The rear of a fast-moving placement head needs a light cover over its vacuum ejectors. Coordinates are y rearward and z up from the head's datum, in mm. The ejectors reach back to y = 214, and their highest point is z = 162.5, between y = 173 and 192. They blow off air, which should leave to the rear. Ahead of them a cable chain lies below z = 126, from y = 108 to 155. The front hood ends at y = 120 with its outer face at z = 141, and this cover carries on from there. Two aluminium side plates, with inner faces 102 mm apart, are joined to it for good before coating. The whole cover lifts off for service. The head accelerates at about 5 m/s² and may be bumped by hands. One per machine, 300 a year.

Mass on the head costs acceleration, so the cover is 1.5 mm 5052 aluminium, which folds without cracking and welds to the side plates. It is one strip, 102 mm wide, with three bends.

From the hood's end it runs level at z = 141 to y = 145, over the chain. It then climbs to z = 167 at y = 160, runs back to y = 219 and turns down to z = 126. Its inner faces clear the highest point of the ejectors by 3 mm and their rear ends by 3.5. Keeping the front part low saves metal where nothing tall stands beneath.

Five upright slots in the rear face, 22 x 3 mm at 8 mm pitch, let the air out: about 320 mm² in all. They are cut by laser in the flat, before folding. The bends and the welded sides make a stiff shell, open below, that stands up to handling.

CAD program (FreeCAD, mm):

```python
"""Head tail."""

import math
import FreeCAD as App
import Part
from FreeCAD import Vector

HEAD_HALF = 51
HOOD_T = 1.5
HOOD = [(120, 141), (96, 141), (80, 167), (-23, 167), (-42, 154), (-63, 82), (-40, 44), (-40, -74)]
TAIL = [(219, 126), (219, 167), (160, 167), (145, 141), HOOD[0]]


def mid(span):
    return (span[0] + span[1]) / 2


def outline(points):
    """A face in the YZ plane through corners (y, z, radius), rounded where the radius is not 0."""
    corners, turns = [Vector(0, p[0], p[1]) for p in points], []
    for k, (corner, point) in enumerate(zip(corners, points)):
        radius = point[2]
        if not radius:
            turns.append((corner, None, corner))
            continue
        back = (corners[k - 1] - corner).normalize()
        ahead = (corners[(k + 1) % len(points)] - corner).normalize()
        half = back.getAngle(ahead) / 2
        leg, crown = radius / math.tan(half), radius / math.sin(half) - radius
        turns.append((corner + back * leg, corner + (back + ahead).normalize() * crown, corner + ahead * leg))
    edges = []
    for (start, crown, end), following in zip(turns, turns[1:] + turns[:1]):
        if crown is not None:
            edges.append(Part.Arc(start, crown, end).toShape())
        if (following[0] - end).Length > 1e-6:
            edges.append(Part.LineSegment(end, following[0]).toShape())
    return Part.Face(Part.Wire(edges))


def bent(points, t, r=None):
    """The section of a bent sheet: the points lie on one face, the metal to the left of their run; r is the inside radius."""
    r, corners = r or t, [Vector(0, *p) for p in points]
    left = [Vector(1, 0, 0).cross(b - a).normalize() for a, b in zip(corners, corners[1:])]
    near, far = [], []
    for corner, m, n in zip(corners, left[:1] + left, left + left[-1:]):
        turn, other = m.cross(n).x, corner + (m + n) * (t / (1 + m.dot(n)))
        radii = (0, 0) if abs(turn) < 1e-9 else (r + t, r) if turn > 0 else (r, r + t)
        near.append((corner.y, corner.z, radii[0]))
        far.append((other.y, other.z, radii[1]))
    return outline(near + far[::-1])


def slot(x, y, z, length, width):
    """An upright slot in the plane at y, centred on x and z."""
    r, h = width / 2, (length - width) / 2
    a, b = Vector(x - r, y, z - h), Vector(x + r, y, z - h)
    c, d = Vector(x + r, y, z + h), Vector(x - r, y, z + h)
    return Part.Face(Part.Wire([
        Part.Arc(a, Vector(x, y, z - length / 2), b).toShape(),
        Part.LineSegment(b, c).toShape(),
        Part.Arc(c, Vector(x, y, z + length / 2), d).toShape(),
        Part.LineSegment(d, a).toShape(),
    ]))


section = bent(TAIL, HOOD_T)
section.translate(Vector(-HEAD_HALF, 0, 0))
part = section.extrude(Vector(2 * HEAD_HALF, 0, 0))

# vents
middle = mid((TAIL[0][1], TAIL[1][1]))
vents = [slot(8 * k, TAIL[0][0] - HOOD_T, middle, 22, 3).extrude(Vector(0, HOOD_T, 0)) for k in range(-2, 3)]

result = part.cut(vents)
Part.show(result)
```
